A slider on a round tube can roll, and a flat aluminium rail beneath it has to stop that. Your part goes between them, one on each side of the tube.

Datum: the slider's underside, 11.5 mm below the tube's axis. The rail lies 1.5 mm further down. In normal running the part should not touch it, yet the slider may roll no more than 4° either way, with 0.15 mm of bearing play included. The part's middle lies 8.5 mm to the side of the axis, and the slider's flat underside ends at 11. In front, the rail's flat top ends at 10.5.

It is held by two blind holes in the underside, 2.5 in diameter, 2.3 deep and 12 apart along the travel. On one side a small magnet lies midway between them in an open pocket, 5.1 x 3.1, which the part must keep in. The rolling moment is 0.05 N m. 6,000 a year.

The strip touches the rail only now and then, at no more than 0.05 / 0.010 = 5 N, so a small acetal moulding is enough. It is 1.1 thick and leaves 0.4 mm to the rail. Its lower edge lies 10.7 mm to the side of the axis, or 10 once rolled, so the slider rolls about 2° before it touches, and about 3° with the bearing play added.

The strip is 28 x 5. That covers the magnet's pocket on all sides and just reaches the edge of the flat underside. The lower edges have a 0.3 chamfer, so they slide onto the rail without digging in.

Two hexagonal pegs, 2.6 over the corners, press into the 2.5 holes. Only the corners crush, so pressing in takes little force and no adhesive. The pegs are 2 long and stop short of the hole's floor at 2.3, so the strip seats flat. With 1.5 mm to the rail, a strip that works loose still cannot come out.

CAD program (FreeCAD, mm):

```python
"""Wear strip. Bears on the rail against roll; z = 0 lies on the slider's underside."""

import math

import FreeCAD as App
import Part
from FreeCAD import Vector

LEAD_IN = 0.3
STRIP_L, STRIP_W, STRIP_T, STRIP_R = 28, 5, 1.1, 0.5  # 0.4 above the rail, which leaves the slider about 3 degrees of roll either way, bearing play included
PEG_PITCH = 12
PEG_HOLE_D = 2.5
PEG_L = 2
PEG_D = PEG_HOLE_D + 0.1  # over the corners, which crush in the hole; once the rail is on, it keeps the strips from coming out

strip = Part.makeBox(STRIP_L, STRIP_W, STRIP_T, Vector(-STRIP_L / 2, -STRIP_W / 2, -STRIP_T))
upright = [e for e in strip.Edges if abs(e.CenterOfMass.z + STRIP_T / 2) < 1e-4]
strip = strip.makeFillet(STRIP_R, upright)
strip = strip.makeChamfer(LEAD_IN, [e for e in strip.Edges if abs(e.CenterOfMass.z + STRIP_T) < 1e-4])

corners = [
    Vector(PEG_D / 2 * math.cos(math.radians(60 * i)), PEG_D / 2 * math.sin(math.radians(60 * i)), 0)
    for i in range(6)
]
peg = Part.Face(Part.makePolygon(corners + corners[:1])).extrude(Vector(0, 0, PEG_L))
peg = peg.makeChamfer(LEAD_IN, [e for e in peg.Edges if abs(e.CenterOfMass.z - PEG_L) < 1e-4])
pegs = [peg.translated(Vector(x, 0, 0)) for x in (-PEG_PITCH / 2, PEG_PITCH / 2)]

result = strip.multiFuse(pegs).removeSplitter()
Part.show(result)
```
